A cable compartment in an outdoor cabinet is closed by two leaves. This is the plain leaf, which the other one locks. Measure x inward from the cabinet's outer face, y from its middle, z from the pad (mm).
- Opening: z 70 to 1,449. The other leaf's edge is at y -2.
- Hinges: pins at x 10, y 1,004; their plates lie against the leaf's edge at y 990. The leaf swings 100 degrees.
- Stops: at x 54, top and bottom, within 40 of the middle. The shut leaf must rest on these.
- Jamb: face at x 54, from y 957 outward. The leaf must not touch it.
- Stay: its tab, 28 wide, lies inside on the leaf's lower edge at y 700, z 76.
- Meeting strip: a 3 mm angle inside the leaf's free edge, z 128 to 1,391. It reaches behind the other leaf to y -28, so that the other leaf, once locked, holds this one shut.
- Stiffener: a hat section of 2 mm sheet, 1,200 long, upright in the middle of the leaf's inner face.
- Earth strap: an M6 screw in the hinged edge at x 36, z 470.
- Rain, prying, -30 to 40 °C.
- 300 leaves a year.

A leaf that is pried at needs deep edges more than thick sheet. I cut it from 3 mm S235 and fold it into a pan of 988 x 1,373 mm, 54 mm deep. With its rims it weighs about 1.09 x 1.475 m x 23.6 kg/m² = 38 kg. Hinge plates, stay tab, meeting strip and stiffener are welded on before painting.

The size leaves gaps of 3 mm above and below, and 4 mm to the other leaf. The 54 mm rims reach back exactly to the stops.

The jamb lies in the same plane as the stops. Touching it first, close to the hinge, the leaf would lever on its pins and stand off its stops. So over the last 36 mm on the hinged side the rims are 1.5 mm shorter.

The lower rim's inner face is at z 76 and is the seat for the stay's tab. The earth screw is tapped M6 into the hinged rim, three threads deep.

The model, in build123d:

```python
"""Door.

The leaf lies on its outer face: z is inward, y up and x toward the other leaf. The origin, in the middle of that face, is the brief's x 0, y 496, z 759.5.
"""

from math import atan2, cos, degrees, radians, sin, tan
from build123d import *

SHEET = 3
HALF = 1016  # half the footprint, both ways
SILL_H, HEADER_H, EAVES = 70, 75, 1524
HEADER_Z = EAVES - HEADER_H
DOOR_DEPTH = 54
WALL_DEPTH = 59
INSIDE_Y = HALF - WALL_DEPTH
DOOR_GAP, DOOR_MEET, DOOR_EDGE = 3, 2, 990
DOOR_W, DOOR_H = DOOR_EDGE - DOOR_MEET, HEADER_Z - SILL_H - 2 * DOOR_GAP
DOOR_Y, DOOR_Z = (DOOR_EDGE + DOOR_MEET) / 2, (HEADER_Z + SILL_H) / 2
JAMB_GAP = 1.5  # a leaf's rim stands off the jamb beside its hinges
DOOR_BOND = (980, 470)  # the earth screw in a leaf's hinge flange


def polar(start, length, angle):
    return start[0] + length * cos(radians(angle)), start[1] + length * sin(radians(angle))


def heading(start, end):
    return degrees(atan2(end[1] - start[1], end[0] - start[0]))


O = (0, 0)
CUT = Mode.SUBTRACT


def front(y):
    """The plane of x and z at y; it extrudes toward -y."""
    return Plane.XZ.offset(-y)


def across(axis, at):
    return {"x": Plane.YZ.offset(at), "y": front(at), "z": Plane.XY.offset(at)}[axis]


def run(section, axis, start, end, mode=Mode.ADD):
    """Extrudes a section along an axis; it is drawn in the other two, in the order x, y, z."""
    extrude(across(axis, start) * section, amount=end - start, dir=[float(axis == a) for a in "xyz"], mode=mode)


def boss(d, axis, start, end, places=(O,), mode=Mode.ADD):
    with BuildSketch() as circles:
        with Locations(*places):
            Circle(d / 2)
    run(circles.sketch, axis, start, end, mode)


def holes(d, axis, start, end, places=(O,)):
    boss(d, axis, start, end, places, CUT)


def block(x, y, z, mode=Mode.ADD):
    """A box between two values on each axis; one number is a size about the origin."""
    spans = [sorted(s) if isinstance(s, tuple) else (-s / 2, s / 2) for s in (x, y, z)]
    with Locations(tuple(s[0] for s in spans)):
        Box(*(s[1] - s[0] for s in spans), align=Align.MIN, mode=mode)


def outline(*corners):
    """A face through corners (u, v), or (u, v, radius) where rounded."""
    ends, edges = [], []
    for before, here, after in zip(corners[-1:] + corners[:-1], corners, corners[1:] + corners[:1]):
        p = Vector(*here[:2])
        if len(here) < 3 or not here[2]:
            ends.append((p, None, p))
            continue
        a, b = (Vector(*before[:2]) - p).normalized(), (Vector(*after[:2]) - p).normalized()
        half = radians(a.get_angle(b)) / 2
        ends.append((p + a * (here[2] / tan(half)), p + (a + b).normalized() * (here[2] / sin(half) - here[2]), p + b * (here[2] / tan(half))))
    for (start, middle, end), following in zip(ends, ends[1:] + ends[:1]):
        if middle is not None:
            edges.append(Edge.make_three_point_arc(start, middle, end))
        if (following[0] - end).length > 1e-6:
            edges.append(Edge.make_line(end, following[0]))
    return Face(Wire(edges))


def folded(path, t, r=None):
    """The section of a sheet t thick that lies to the left of path, bent at inside radius r (t if not given)."""
    r = r or t
    ways = [heading(a, b) for a, b in zip(path, path[1:])]
    near, far = [], []
    for p, a, b in zip(path, ways[:1] + ways, ways + ways[-1:]):
        turn = (b - a + 180) % 360 - 180
        near.append((*p, turn and r + t * (turn > 0)))
        far.append((*polar(p, t / cos(radians(turn / 2)), a + turn / 2 + 90), turn and r + t * (turn < 0)))
    return outline(*near, *reversed(far))


def pan(length, width, depth, t, r=None):
    """A sheet on z = 0 with its four edges folded up, relieved at the corners."""
    bend = t + (r or t)
    for axis, a, b in (("y", length / 2, width / 2), ("x", width / 2, length / 2)):
        run(folded([(-a, depth), (-a, 0), (a, 0), (a, depth)], t, r), axis, bend + 0.5 - b, b - bend - 0.5)
        for s in (-1, 1):
            run(outline((s * a, bend + 0.5), (s * a, depth), (s * (a - t), depth), (s * (a - t), bend + 0.5)), axis, t + 0.3 - b, b - t - 0.3)


def door_pan(hinged):
    """A pan that clears the jamb and is tapped for its earth strap on the hinged side, -1 or 1."""
    pan(DOOR_W, DOOR_H, DOOR_DEPTH, SHEET)
    block((hinged * (INSIDE_Y - DOOR_GAP - DOOR_Y), hinged * DOOR_W), 2 * DOOR_H, (DOOR_DEPTH - JAMB_GAP, DOOR_DEPTH), CUT)
    holes(6, "x", 0, hinged * DOOR_W, [(DOOR_BOND[1] - DOOR_Z, HALF - DOOR_BOND[0])])


with BuildPart() as part:
    door_pan(-1)

result = part.part
```
